This is the last segment of a powered prosthetic index finger, where three of its cords end. Measure from the middle of its hinge pin, Z to the tip, Y to the back.

The segment below has cheeks of 5.5 mm radius about the pin, a fork 7.2 mm wide with its floor at Z −5.6, a 2 × 12 mm pin, and lugs standing 1.2 mm in from its cheeks. The joint bends 0 to 70°. The scanned fingertip ends at Z 22.

A removable nail, 9 × 13 mm with a flat underside, has its root at Z 9, Y 5 and falls 9° toward the palm side. It has a hook 4 mm wide, 0.9 long and 1 thick at the root, and a 4 mm magnet standing out 1 mm, 9 mm from the root.

Cords: a 0.8 mm tendon, 120 N at worst, knotted behind a 3 × 1 mm bead with 0.2 mm chamfers; a 1.5 mm elastic; and a 0.6 mm coupling cord, set taut after assembly. That cord leaves the previous joint at 2.6 mm radius and must turn this one 0.76 times as far. The pad grips with up to 11 N, often wet. We make 100 a year.

All three cords have to be reached after assembly, so they end under the nail, the one place that opens.

The piece is PA12, powder printed to the scan, with a reamed pin bore. Its 6.4 mm tongue has a square heel that stops it straight and recesses for the lugs. A 3.1 mm hub puts the coupling cord at 3.4 mm, and 2.6 / 3.4 gives the 0.76.

The tendon's channel is only 1.4 mm and meets the bead's seat 29° askew, so the bead bears on about 3.55 mm² inside its chamfer: 120 N makes 34 MPa, where PA12 yields at about 45. A bay 3.4 mm wide holds the bead and both knots. Beside it, a well with an insert takes an M1.6 screw that clamps the coupling cord once it is pulled taut.

The nail's bed has 0.2 mm of play and a groove for the hook. A 4.2 mm pocket holds a magnet 1 mm below the bed, so the nail's own magnet drops in as a peg.

CAD program (CadQuery, mm):

```python
"""Index finger tip. The origin is the finger's knuckle pin; this segment's own hinge pin lies at X 0.5, Z 48."""

import math
import cadquery as cq

ROWS = (  # the finger stands on its knuckle pin; the last row is its tip
    (-24, -7, 5, -5, 12, 2.2), (-10, -9, 8, -7, 14, 2.3), (0, -9, 8, -7, 12, 2.3), (10, -8, 8, -6.5, 10.5, 2.3), (26, -8, 8.5, -6, 10, 2.3),
    (38, -7.5, 8, -5.5, 9, 2.3), (48, -7.5, 8, -5, 8.5, 2.3), (59, -7, 8, -5.5, 7.5, 2.2), (70, -7, 7.5, -5, 6.5, 2.1))
SKIN_FROM = -9
DOME, APEX = 10, 0.68  # length of a fingertip's rounding; its apex lies this far toward the back
HINGE_X, HINGE_Z = 0.5, 48
TONGUE_R, CHEEK_R, HUB_R, CROWN_R = 5, 5.5, 3.1, 4.3
RANGE = 70  # degrees
TONGUE, FORK, GROOVE = 6.4, 7.2, 2.4  # widths
JOINT_GAP, FLOOR_GAP, HEEL_GAP = 0.5, 0.6, 0.05
MITRE, BEVEL = 44, 30  # degrees: faces that close in a fist, and the cheek's back
PIN_BORE = 2.08  # the pin is free in the tongue
COLLAR = (5, 6.9)  # a thrust collar on each flank of the tongue: diameter, and width over both
STOP_X, STOP_R, STOP_Y, STOP_Z = 2.4, 3.1, 5.5, -1  # a lug on each cheek runs in a recess of the tongue and ends the bend
LEAD_IN = 0.3
TENDON = 0.8  # braided polyethylene, 900 N, on the hubs
COUPLING = 0.6  # the cord
COUPLING_X = 0.8  # it runs beside the tendon
CLEAT = (1.6, 3)  # the clamp screw's thread, and the length of its insert
CLEAT_WELL = 3.6
CLEAT_X = 2.2
CLEAT_DEEP = 2.3
CORD_ROOM = 2.1  # room for the cords over the crowns
CHANNEL = 2
TIP_CHANNEL = 1.4
KNOT_BAY, KNOT_X = (3.4, 3.8, 6.6), -2  # under the nail, for the knots of tendon and return cord: width, length, depth
BEAD = (1, 3, 1)  # a flat bead keeps the tendon's knot out of its channel: bore, diameter, thickness
NAIL = (9, 13)  # width, length
NAIL_THICK, NAIL_TILT, NAIL_CORNER, NAIL_GAP = 2.7, 9, 2.5, 0.2
NAIL_LIP = (4, 0.9, 1)  # hooks under the skin at the nail's root: width, length, height
MAGNET, MAGNET_FROM_TIP, MAGNET_PEG, KNOT_AT = (4, 2), 4, 1, 3.2  # the nail's magnet stands in the fingertip as a peg
FIT = 0.2  # play on each side where a print takes another piece


def slopes(rows):
    rates = [[(v - u) / (b[0] - a[0]) for u, v in zip(a, b)] for a, b in zip(rows, rows[1:])]
    inner = [[2 * p * q / (p + q) if p * q > 0 else 0 for p, q in zip(a, b)] for a, b in zip(rates, rates[1:])]
    return [row[0] for row in rows], [rates[0], *inner, rates[-1]]


def size(rows, s):
    """A limb's row at s, on curves that pass through the given rows and never overshoot them."""
    stations, rate = slopes(rows)
    k = min(max(sum(station <= s for station in stations) - 1, 0), len(rows) - 2)
    h = stations[k + 1] - stations[k]
    t = min(max((s - stations[k]) / h, 0), 1)
    return [(1 + 2 * t) * (1 - t) ** 2 * a + t * (1 - t) ** 2 * h * p + t * t * (3 - 2 * t) * b + t * t * (t - 1) * h * q
            for a, b, p, q in zip(rows[k], rows[k + 1], rate[k], rate[k + 1])][1:]


def ring(points):
    edge = cq.Edge.makeSpline([cq.Vector(*p) for p in points], periodic=True, parameters=list(range(len(points) + 1)))
    return cq.Wire.assembleEdges([edge])


def oval(z, x0, x1, y0, y1, n, count=20):
    points = []
    for k in range(count):
        c, s = math.sin(math.tau * (k + 0.3) / count), math.cos(math.tau * (k + 0.3) / count)
        r = (abs(c) ** n + abs(s) ** n) ** (-1 / n)
        points.append(((x0 + x1 - (x1 - x0) * r * c) / 2, (y0 + y1 + (y1 - y0) * r * s) / 2, z))
    return ring(points)


def steps(start, end, pitch):
    count = max(round(abs(end - start) / pitch), 1)
    return [start + (end - start) * k / count for k in range(count + 1)]


def digit_skin():
    """A whole finger in its own frame."""
    neck = ROWS[-1][0] - DOME
    stations = [(z, 1) for z in steps(SKIN_FROM, neck, 3.5)]
    stations += [(neck + DOME * math.sin(math.radians(a)), math.cos(math.radians(a))) for a in (16, 31, 45, 58, 71, 84)]
    rings = []
    for z, f in stations:
        x0, x1, y0, y1, n = size(ROWS, z)
        x, y = x0 + (x1 - x0) * 0.5, y0 + (y1 - y0) * APEX
        rings.append(oval(z, x + (x0 - x) * f, x + (x1 - x) * f, y + (y0 - y) * f, y + (y1 - y) * f, n, 16))
    return cq.Workplane(obj=cq.Solid.makeLoft(rings))


FAR = 110


def polar(r, degrees):
    return r * math.sin(math.radians(degrees)), r * math.cos(math.radians(degrees))


def rod(d, start, end, past=0.0):
    along = (end - start).normalized()
    plane = cq.Plane(origin=start - along * past, normal=along)
    return cq.Workplane(plane).circle(d / 2).extrude((end - start).Length + 2 * past)


# The hinge: X is the pin, Y the back, Z the way to the tip
pin = cq.Vector(HINGE_X, 0, HINGE_Z)
side = cq.Workplane("YZ", origin=pin.toTuple())
heel, roof = TONGUE_R + FLOOR_GAP - HEEL_GAP, CROWN_R + CORD_ROOM

# All that lies before the seam round the cheeks
radius = CHEEK_R + JOINT_GAP
far, start, end = polar(25, -MITRE), polar(radius, -MITRE), polar(radius, BEVEL)
shoulders = (
    side.moveTo(*start)
    .threePointArc((0, radius), end)
    .lineTo(radius / math.sin(math.radians(BEVEL)), 0)
    .lineTo(30, 0)
    .lineTo(30, -FAR)
    .lineTo(-30, -FAR)
    .lineTo(-30, far[1])
    .lineTo(*far)
    .close()
    .extrude(30, both=True)
)

# round to the palm side; its square heel stops the finger straight
tongue = (
    side.moveTo(-TONGUE_R, 0)
    .threePointArc(polar(TONGUE_R, -135), (0, -TONGUE_R))
    .lineTo(STOP_Y, -heel)
    .lineTo(20, -heel)
    .lineTo(20, 25)
    .lineTo(-TONGUE_R - 4, 25)
    .close()
    .extrude(TONGUE / 2, both=True)
)
collars = side.circle(COLLAR[0] / 2).extrude(COLLAR[1] / 2, both=True)

# The stops' recesses, clear of the collars, on both sides of the tongue
flank = side.workplane(offset=STOP_X - FIT)
flank_depth = FORK / 2 - STOP_X + FIT
recesses = (
    flank.polyline([(0, 0), polar(15, 180 + RANGE / 2), (STOP_Y + FIT, -15), (STOP_Y + FIT, STOP_Z + FIT)])
    .close()
    .extrude(flank_depth)
    .cut(flank.circle(STOP_R - FIT).extrude(flank_depth))
)
recesses = recesses.union(recesses.mirror("YZ", pin.toTuple()))

# Seen along the pin: the island in the tongue's groove, which gives each cord a steady lever
hub = (
    side.moveTo(*polar(HUB_R, 0))
    .threePointArc(polar(HUB_R, -62.5), polar(HUB_R, -125))
    .lineTo(*polar(CROWN_R, 90 + RANGE))
    .threePointArc(polar(CROWN_R, 80 + RANGE / 2), polar(CROWN_R, 70))
    .close()
    .extrude(GROOVE / 2, both=True)
)

# the groove is open to the palm, and behind at the heel
groove = (
    side.polyline([(-15, -15), (20, -15), (20, -heel / 3), (roof, -heel / 3), (roof, 1.5), (CHANNEL * 0.6, CHEEK_R), (-15, CHEEK_R)])
    .close()
    .extrude(GROOVE / 2, both=True)
    .cut(hub)
)

r, half = PIN_BORE / 2, COLLAR[1] / 2
bore = (
    cq.Workplane("XY", origin=pin.toTuple())
    .polyline([(-half, 0), (half, 0), (half, r + LEAD_IN), (half - LEAD_IN, r), (LEAD_IN - half, r), (-half, r + LEAD_IN)])
    .close()
    .revolve(360, (0, 0, 0), (1, 0, 0))
)

piece = (
    digit_skin()
    .cut(shoulders.cut(tongue).cut(collars))
    .cut(recesses)
    .cut(groove)
    .cut(bore)
)

# The root of the nail's bed: Z out of the back, -Y toward the tip
width, length = NAIL
root = ROWS[-1][0] - length
x0, x1, y0, y1, _ = size(ROWS, root)
nail = cq.Plane(origin=((x0 + x1) / 2, y1 - NAIL_THICK, root), xDir=(1, 0, 0), normal=(0, *polar(1, 90 - NAIL_TILT)))


def on_nail(x, y, z):
    return cq.Workplane(cq.Plane(origin=nail.toWorldCoords((x, y, z)), xDir=nail.xDir, normal=nail.zDir))


# the cords end under the nail
nail_outline = (
    cq.Sketch()
    .rect(width + 2 * NAIL_GAP, 2 * (length + NAIL_GAP))
    .vertices()
    .fillet(NAIL_CORNER + NAIL_GAP)
)
nail_room = on_nail(0, -length, 0).placeSketch(nail_outline).extrude(2 * NAIL_THICK)
nail_lip = on_nail(0, -1, -1.5 * NAIL_GAP).box(
    NAIL_LIP[0] + 2 * NAIL_GAP, 1 + NAIL_LIP[1] + NAIL_GAP, NAIL_LIP[2] + 2 * NAIL_GAP, centered=(True, False, False))
piece = piece.cut(nail_room).cut(nail_lip)

# The bead's seat, at the bottom of the knots' bay: Z toward the tip, Y toward the nail
wide, long, deep = KNOT_BAY
bead = cq.Plane(
    origin=nail.toWorldCoords((KNOT_X, long / 2 - KNOT_AT, wide / 2 - deep)), xDir=nail.xDir, normal=nail.yDir * -1)
knot_bay = (
    cq.Workplane(bead)
    .moveTo(-wide / 2, deep)
    .lineTo(-wide / 2, 0)
    .threePointArc((0, -wide / 2), (wide / 2, 0))
    .lineTo(wide / 2, deep)
    .close()
    .extrude(long)
)
magnet = (
    on_nail(0, MAGNET_FROM_TIP - length, -MAGNET_PEG - MAGNET[1] - FIT)
    .circle((MAGNET[0] + FIT) / 2)
    .extrude(2 * MAGNET[1] + FIT)
)
piece = piece.cut(knot_bay).cut(magnet)

# Where the tendon and the return cord enter the tip, and where they are knotted
tendon_run = pin + cq.Vector(-TENDON / 2, -TENDON, CHEEK_R), bead.origin
return_run = pin + cq.Vector(0, CROWN_R + LEAD_IN, 2.5), bead.toWorldCoords((0, BEAD[1], 0))
piece = piece.cut(rod(TIP_CHANNEL, *tendon_run, 1)).cut(rod(CHANNEL, *return_run, 1))

# The insert's hole, the head's well, a slit for the cord's tail, and its channel
insert_deep = CLEAT[1] + 0.4 * CLEAT[0]
well_deep = CLEAT_DEEP + FIT
insert_hole = on_nail(CLEAT_X, -KNOT_AT, -CLEAT_DEEP - insert_deep).circle((CLEAT[0] + 1) / 2).extrude(insert_deep + 0.01)
well = on_nail(CLEAT_X, -KNOT_AT, -CLEAT_DEEP).circle(CLEAT_WELL / 2).extrude(well_deep)
slit = on_nail(CLEAT_X - CLEAT_WELL, -KNOT_AT, -CLEAT_DEEP).box(
    CLEAT_WELL, 2 * COUPLING, well_deep, centered=(False, True, False))

# The coupling cord runs from where it enters the tip to the rim of its clamp screw's well
tip_entry = pin + cq.Vector(COUPLING_X, COUPLING, CHEEK_R)
cleat = nail.toWorldCoords((CLEAT_X, -KNOT_AT, -CLEAT_DEEP))
across = tip_entry - cleat
across = across - nail.zDir * across.dot(nail.zDir)
rim = cleat + nail.zDir * (TIP_CHANNEL / 2) + across.normalized() * (CLEAT_WELL / 2)
piece = piece.cut(insert_hole).cut(well).cut(slit).cut(rod(TIP_CHANNEL, tip_entry, rim, 1))

result = piece
```
